Under the port and starboard sides of a boat's 3 mm polycarbonate lid, the screws of two latch hooks need something firm to pull against, because their holes in the lid are 5 mm wide for M3 screws. On each side two hooks stand 189 mm apart, each with two screws 8 mm apart across it, and each is pulled outward and down with 60 N; between the lid and the deck there is a gap of 4 mm, free for 24.5 mm from the seal to the lid's bend, with the screws' midpoint 9.5 mm from the seal. Spray gets in, and two are needed a year.

Nuts and washers would press on the rims of oversized holes. One tapped bar holds both hooks and spreads their pull along the lid.

The 4 mm gap settles the thickness: 3.04 mm aluminium leaves nearly 1 mm over the deck and gives an M3 screw six turns of thread. The bar is 16 mm wide, so it stays 1.5 mm off the seal, and 290 mm long, so it runs 50 mm past the middle of each hook. The four holes are drilled and tapped.

5052 sheet is cut by laser, tumbled to take off the burrs that would scratch polycarbonate, and anodised against the wet. Its corners are rounded at 4 mm. The pattern is symmetrical, so the same bar serves both sides.

The model, in build123d:

```python
"""Keeper plate. Spreads the pull of two keepers, the latch hooks, along the lid's side. Tapped M3.

x runs inward from the start of the lid's bend, toward the seal; y runs along the lid from midway between the hooks; z is up from the bar's underside.
"""

from build123d import *

LATCH_X = (662, 851)
KEEPER_SCREWS = (11, 19)
KEEPER_PLATE = (16, 290, 3.04)
KEEPER_ROWS = [x - sum(LATCH_X) / 2 for x in LATCH_X]
size = KEEPER_PLATE
screws = KEEPER_SCREWS
rows = KEEPER_ROWS
hole = 3

with BuildPart() as plate:
    with BuildSketch():
        with Locations((sum(screws) / 2, 0)):
            RectangleRounded(*size[:2], 4)
        with Locations(*((x, y) for x in screws for y in rows)):
            Circle(hole / 2, mode=Mode.SUBTRACT)
    extrude(amount=size[2])

result = plate.part
```
